This is the fixed foot of a six-axis robot arm. It holds the vertical first axis and its motor, and takes in the cables. Datum: foot underside z = 0, axis at x = y = 0, x forward; mm.

- Foot: four M16 on a 250 square; two 10 dowels at x 125, y ±92.
- Hollow reducer, 222 across: seat at z 228, spigot 190, twelve M8 on 206.
- Motor, 100 square, 165 long, shaft up at x −81: flange at z 172, pilot 95, four M8 on 115.
- The motor's pinion drives a 129 gear, whose bearing (72 × 9) starts at z 179. A 42 cable tube runs in a seal (55 × 6) from z 172.
- Connector panel, 156 × 190, at x −244, centred at z 112.
- The turret turns above z 253. Its 32 mm stop hangs to z 235 at radius 159; travel ±170°.
- Loads: 1,600 N m tilt, 1,220 N m twist.
- IP67, greased gears, 500 a year.

The foot doesn't move, so weight costs little here and stiffness counts. The shape is a closed housing with inner decks, and at 500 a year that means sand-cast iron with cores, parted on the plane through axis and panel.

A 262 mm barrel with 8 mm walls carries the tilt down to a foot about 22 mm thick. With the arm over a corner, one M16 then sees about 1,600 / 0.354 = 4.5 kN. One deck, z 172 to 188, has the motor below and the gear above; a cored well clears the pinion. The motor goes in from below, through a 222 × 136 mm opening with a recessed seat for a hatch.

A box behind the barrel brings the cables round the motor and ends in the panel's face. The stop lug, 20 mm wide, stands on this box: the turret's stop meets it at 170.6°, with 1,220 / 0.159 = 7.7 kN.

The reducer's spigot, bearing and seal seats are bored from above in one set-up, so they share one axis.

CAD program (CadQuery, mm):

```python
"""Base."""

import math
import cadquery as cq

STOCK, DRAFT = 3, 1  # machining stock and draft of the castings
LEAD = 0.8  # lead-in of bores and spigots
SLIP = 0.015  # play of the bearing ring that floats
GASKET_SEAT = 1.4
PITCH = {3: 0.5, 4: 0.7, 5: 0.8, 6: 1, 8: 1.25, 10: 1.5, 12: 1.75, 16: 2, 20: 2.5}
CLEAR = {3: 3.4, 4: 4.5, 5: 5.5, 6: 6.6, 8: 9, 10: 11, 16: 18, 20: 22}
J1_MOTOR_FRAME, J1_MOTOR_PILOT, J1_MOTOR_CIRCLE, J1_MOTOR_SCREW = 100, 95, 115, 8
J1_GEAR_D, J1_GEAR_SPIGOT, J1_GEAR_CIRCLE, J1_GEAR_SCREW, J1_GEAR_COUNT = 222, 190, 206, 8, 12
FOOT_HALF, FOOT_WAIST, FOOT_T, BOLT_HALF, BOLT_SEAT = 142, 131, 22, 125, 19
BASE_R, BASE_WALL, BASE_RING_R, BASE_RING_Z, BASE_H, BASE_FLOOR = 131, 8, 139, 226, 250, 16
BOX_BACK, BOX_HALF, BOX_H, BOX_R = -240, 88, 228, 20
PANEL_X = -244
PANEL_W = 156
PANEL_H = 190
PANEL_Z = 112
PANEL_RIM = 15
HATCH_X = -36
HATCH_L = 222
HATCH_W = 136
HATCH_RIM = 14
HATCH_DEPTH = 5
GASKET_BAND = 4.5  # of the flat covers, between opening and screws
J1_MOTOR_Z, DECK_TOP, J1_SEAT_Z = 172, 188, 228
MODULE = 1.5
PINION_TEETH = 24
WHEEL_TEETH = 84
J1_MOTOR_X = -MODULE * (PINION_TEETH + WHEEL_TEETH) / 2
PINION_WELL = (44, 45)  # cored through the deck and into the roof of the gear case
J1_BEARING = (55, 72, 9)
J1_SEAL = (42, 55, 6)
J1_STOP_R, J1_STOP_W = 159, 20


def turned(profile, plane="XZ", at=(0, 0, 0)):
    """A solid of revolution from a closed profile of (diameter, height)."""
    points = [(d / 2, h) for d, h in profile]
    return cq.Workplane(plane, origin=at).polyline(points).close().revolve(360, (0, 0, 0), (0, 1, 0))


def slab(plane, at, length, width, r, height, taper=0):
    """A rounded rectangle, raised from a plane."""
    outline = cq.Sketch().rect(length, width).vertices().fillet(r)
    return cq.Workplane(plane, origin=at).placeSketch(outline).extrude(height, taper=taper)


def boss(at, d, half):
    """A round boss that is widest at the parting, which passes through "at"."""
    end = d - 2 * half * math.tan(math.radians(DRAFT))
    return turned([(0, -half), (end, -half), (d, 0), (end, half), (0, half)], "XY", at)


def rib(at, length, width, r, half):
    """A rounded rectangle that stands on both sides of the parting, with draft."""
    return slab("XZ", at, length, width, r, half, DRAFT).mirror("XZ", union=True)


def tapped(spots, m, depth, drilled):
    """Tapped holes at the points of a workplane, with the core drilled deeper; depths run along its normal."""
    core = round(m - PITCH[m] + 0.001, 1)
    return spots.circle(core / 2).extrude(drilled).union(spots.circle(m / 2).extrude(depth))


PANEL_HOLE = (PANEL_W - 2 * PANEL_RIM, PANEL_H - 2 * PANEL_RIM, 8)
PANEL_SCREWS = [(side * (PANEL_W / 2 - 6.5), k * (PANEL_H / 2 - 12)) for side in (1, -1) for k in (-1, 0, 1)]
HATCH_HOLE = (HATCH_L, HATCH_W, 12)
HATCH_SCREWS = [(x, side * (HATCH_W / 2 + HATCH_RIM - 5)) for x in (-90, 0, 90) for side in (1, -1)] + [(side * (HATCH_L / 2 + HATCH_RIM - 5), 0) for side in (1, -1)]
FOOT_DOWELS = [(BOLT_HALF, side * 92) for side in (1, -1)]
J1_BEARING_Z = DECK_TOP - J1_BEARING[2]
DECK_HOLES = [(0, side * 60) for side in (1, -1)]  # they hold the casting on the mill, and are then plugged for good
J1_FILLER = (BASE_R + 2, 0, DECK_TOP + 5)  # grease goes in at the floor of the gear case, up through the reducer, and out at the turret
J1_SEAL_Z = J1_BEARING_Z - 1 - J1_SEAL[2]
J1_ZERO_X, J1_ZERO_D = -160, 6  # a pin through the turret's tab enters the base's lug at zero
BASE_EARTH = (BASE_R, 0, 37)
LIFT_BOSSES = [(x, 36) for x in (-80, 80)]


def base_outer():
    """The base as cast, parted on y = 0."""
    body = turned([(0, 0), (2 * BASE_R + 14, 0), (2 * BASE_R + 14, FOOT_T - 3), (2 * BASE_R, FOOT_T + 7), (2 * BASE_R, BASE_RING_Z - 9),
                   (2 * BASE_RING_R, BASE_RING_Z), (2 * BASE_RING_R, BASE_H), (0, BASE_H)])

    # foot, with a top that falls away from the parting
    quarter = [(FOOT_HALF - 1, 0), (FOOT_HALF - 3, FOOT_HALF), (75, FOOT_HALF), (55, FOOT_WAIST - 6)]
    half = quarter + [(-x, y) for x, y in reversed(quarter)]
    outline = half + [(x, -y) for x, y in reversed(half[1:-1])]
    eaves = FOOT_T + 1 - 150 * math.tan(math.radians(1.05 * DRAFT))
    section = [(-150, -1), (150, -1), (150, eaves), (0, FOOT_T + 1), (-150, eaves)]
    foot = (
        cq.Workplane("XY").polyline(outline).close().extrude(FOOT_T + 10)
        .edges("|Z").filter(lambda e: abs(e.Center().y) > 1).fillet(14)
        .intersect(cq.Workplane("YZ").polyline(section).close().extrude(200, both=True))
    )

    # connector box
    box = rib(((BOX_BACK - 70) / 2, 0, (BOX_H - 12) / 2), -70 - BOX_BACK, BOX_H + 12, BOX_R, BOX_HALF)
    box = box.faces("<Y or >Y").edges().fillet(7)
    box = box.cut(cq.Workplane("XY", origin=(-50, 0, -10)).box(400, 2 * FOOT_HALF + 20, 20))

    # panel face
    y, top = PANEL_W / 2, (PANEL_H + 3) / 2
    end = top - y * math.tan(math.radians(DRAFT))
    panel = (
        cq.Workplane("YZ", origin=(PANEL_X, 0, PANEL_Z))
        .polyline([(0, top), (y, end), (y, -end), (0, -top), (-y, -end), (-y, end)]).close()
        .extrude(18 - STOCK)
    )

    stop = rib((-J1_STOP_R + 4, 0, BOX_H + 7), 36, 26, 5, J1_STOP_W / 2)
    body = body.union(foot).union(box).union(panel).union(stop)
    for x, z in LIFT_BOSSES:
        body = body.union(boss((x, 0, z), 42, FOOT_WAIST))
    return body


def base_room():
    """The base's core: motor room, connector box and gear case, with three prints."""
    inner, under = 2 * (BASE_R - BASE_WALL), J1_MOTOR_Z - STOCK
    side = BOX_HALF - BASE_WALL
    return (
        turned([(0, BASE_FLOOR), (inner - 12, BASE_FLOOR), (inner, BASE_FLOOR + 6), (inner, under - 5), (inner - 10, under), (48, under), (48, DECK_TOP), (226, DECK_TOP), (236, DECK_TOP + 5),
                (236, 200), (226, 205), (J1_GEAR_SPIGOT - 2 * STOCK, 205), (J1_GEAR_SPIGOT - 2 * STOCK, J1_SEAT_Z + STOCK), (J1_GEAR_D - 4, J1_SEAT_Z + STOCK), (J1_GEAR_D - 4, BASE_H + 40), (0, BASE_H + 40)])
        .union(slab("XZ", (-151, side, (under + BASE_FLOOR) / 2), 162, under - BASE_FLOOR, 8, 2 * side))
        .union(slab("XZ", (-186, side, 160), 92, 2 * (BOX_H - BASE_WALL - 160), 8, 2 * side))
        .union(slab("YZ", (PANEL_X - 30, 0, PANEL_Z), *PANEL_HOLE, 50))
        .union(slab("XY", (HATCH_X, 0, -30), *HATCH_HOLE, 60))
        .union(cq.Workplane("XY", origin=(J1_MOTOR_X, 0, J1_MOTOR_Z - 9)).circle(PINION_WELL[0] / 2).extrude(PINION_WELL[1]))
    )


part = base_outer().cut(base_room())

# hatch: face, gasket seat and screws
part = (
    part
    .cut(slab("XY", (HATCH_X, 0, 0), HATCH_L + 2 * HATCH_RIM + 2, HATCH_W + 2 * HATCH_RIM + 2, 20, HATCH_DEPTH))
    .cut(slab("XY", (HATCH_X, 0, HATCH_DEPTH), HATCH_L + 2 * GASKET_BAND, HATCH_W + 2 * GASKET_BAND, 12 + GASKET_BAND, GASKET_SEAT))
    .cut(tapped(cq.Workplane("XY", origin=(HATCH_X, 0, HATCH_DEPTH)).pushPoints(HATCH_SCREWS), 4, 7, 8.1))
)

# face, pilot and tapped holes for the motor
wall, pitch = DECK_TOP - J1_MOTOR_Z, PITCH[J1_MOTOR_SCREW]
motor_screws = cq.Workplane("XY", origin=(J1_MOTOR_X, 0, J1_MOTOR_Z)).polarArray(J1_MOTOR_CIRCLE / 2, 45, 360, 4)
part = (
    part
    .cut(slab("XY", (J1_MOTOR_X, 0, J1_MOTOR_Z - STOCK - 1), J1_MOTOR_FRAME + 4, J1_MOTOR_FRAME + 4, 10, STOCK + 1))
    .cut(turned([(0, 0), (J1_MOTOR_PILOT + 2 * LEAD, 0), (J1_MOTOR_PILOT, LEAD), (J1_MOTOR_PILOT, 3.5), (0, 3.5)], at=(J1_MOTOR_X, 0, J1_MOTOR_Z)))
    .cut(tapped(motor_screws, J1_MOTOR_SCREW, wall + 2 * pitch, wall + 4 * pitch))
)

# seats of the seal, the bearing and the reducer
seal_d, bearing_d = J1_SEAL[1], J1_BEARING[1] + SLIP
part = part.cut(turned([
    (0, J1_SEAL_Z), (seal_d, J1_SEAL_Z), (seal_d, J1_BEARING_Z - 1 - LEAD), (seal_d + 2 * LEAD, J1_BEARING_Z - 1),
    (66, J1_BEARING_Z - 1), (66, J1_BEARING_Z),
    (bearing_d, J1_BEARING_Z), (bearing_d, DECK_TOP - LEAD), (bearing_d + 2 * LEAD, DECK_TOP), (bearing_d + 2 * LEAD, 204),
    (J1_GEAR_SPIGOT, 204), (J1_GEAR_SPIGOT, J1_SEAT_Z - LEAD), (J1_GEAR_SPIGOT + 2 * LEAD, J1_SEAT_Z),
    (J1_GEAR_D + 2, J1_SEAT_Z), (J1_GEAR_D + 2, BASE_H + 1), (0, BASE_H + 1),
]))
gear_screws = cq.Workplane("XY", origin=(0, 0, J1_SEAT_Z)).polarArray(J1_GEAR_CIRCLE / 2, 180 / J1_GEAR_COUNT, 360, J1_GEAR_COUNT)
part = part.cut(tapped(gear_screws, J1_GEAR_SCREW, -13, -13 - 3 * PITCH[J1_GEAR_SCREW]))

# foot bolts and dowels
foot_bolts = cq.Workplane("XY", origin=(0, 0, BOLT_SEAT)).rarray(2 * BOLT_HALF, 2 * BOLT_HALF, 2, 2)
part = (
    part
    .cut(foot_bolts.circle(33 / 2).extrude(5))
    .cut(foot_bolts.circle(CLEAR[16] / 2).extrude(-BOLT_SEAT - 4))
    .cut(cq.Workplane("XY").pushPoints(FOOT_DOWELS).circle(10 / 2).extrude(FOOT_T + 4))
)

# panel screws and lifting eyes
panel_screws = cq.Workplane("YZ", origin=(PANEL_X, 0, PANEL_Z)).pushPoints(PANEL_SCREWS)
lift_screws = cq.Workplane("XZ", origin=(0, FOOT_WAIST, 0)).pushPoints(LIFT_BOSSES)
lift_holes = tapped(lift_screws, 12, 14, 14 + 3 * PITCH[12])
part = part.cut(tapped(panel_screws, 5, 8, 9.3)).cut(lift_holes).cut(lift_holes.mirror("XZ"))

# deck holes, grease port, earth screw and zero pin
part = (
    part
    .cut(cq.Workplane("XY", origin=(0, 0, J1_MOTOR_Z - STOCK)).pushPoints(DECK_HOLES).circle(8 / 2).extrude(wall + STOCK + 4))
    .cut(cq.Workplane("YZ", origin=J1_FILLER).circle(8 / 2).extrude(-21))
    .cut(cq.Workplane("YZ", origin=BASE_EARTH).circle(6 / 2).extrude(BASE_WALL + 4, both=True))
    .cut(cq.Workplane("XY", origin=(J1_ZERO_X, 0, BOX_H + 20)).circle(J1_ZERO_D / 2).extrude(10, both=True))
)

result = part
```
